A stranded 29 t underwater vehicle is dragged out backwards by this piece, with 300 kN and up to 30° to either side. The winch's shackle has a 70 mm pin and a 105 mm jaw. The piece is welded to the middle of an upright tail wall. From that wall's outer face and the belly's underside, the belly plate's edge projects 10 mm and is 40 mm high, and a gusset inside the wall backs it from 40 to 360 mm up. Higher up, the vehicle's tail overhangs by 245 mm, and the rope may rise steeply past it. Nothing may hang below the belly. Side plates will be welded against its flanks near the wall, out to 115 mm. One per vehicle, three a year.

The shackle settles two sizes. The eye is 100 mm thick, which leaves 2.5 mm on each side in the jaw, and its hole is 75 mm for the 70 mm pin.

The hole is 360 mm behind the wall, 115 mm beyond the overhang, so a rising rope clears the tail. The root is 240 mm high, from 60 to 300 mm above the belly's underside: over the belly plate's edge and within the gusset's height. Large 200 mm radii lead into the narrower neck.

Beside the hole about 69 mm of height remains, so 300 kN gives 300 000 / (69 × 100) = 43 MPa on average. A pull straight up is harder on it: 155 mm from the hole the neck is about 123 mm high, and 300 kN bends it to 300 000 × 155 / (100 × 123² / 6) = 184 MPa. Steeply up and 30° to one side at once, a corner of the neck sees about 230 MPa. S355 plate bears this and welds well, so the eye is simply cut to outline.

The part in CadQuery (millimetres):

```python
"""Tow eye. Takes the 70 mm pin and 105 mm jaw of a 55 t shackle.
y runs backwards and z up, from the vehicle's origin: the tail wall's outer face is at y = 755, the belly's underside at z = 440."""

import cadquery as cq

TOW_EYE_T = 100

eye = (
    cq.Workplane("YZ")
    .polyline([(755, 500), (990, 520), (1195, 470), (1200, 640), (990, 625), (755, 740)])
    .close()
    .moveTo(1115, 560)
    .circle(75 / 2)
    .extrude(TOW_EYE_T / 2, both=True)
)
eye = eye.edges(cq.selectors.BoxSelector((-1, 985, 510), (1, 995, 635))).fillet(200)
eye = eye.edges(cq.selectors.BoxSelector((-1, 1190, 460), (1, 1205, 650))).edges("|X").fillet(70)

result = eye
```
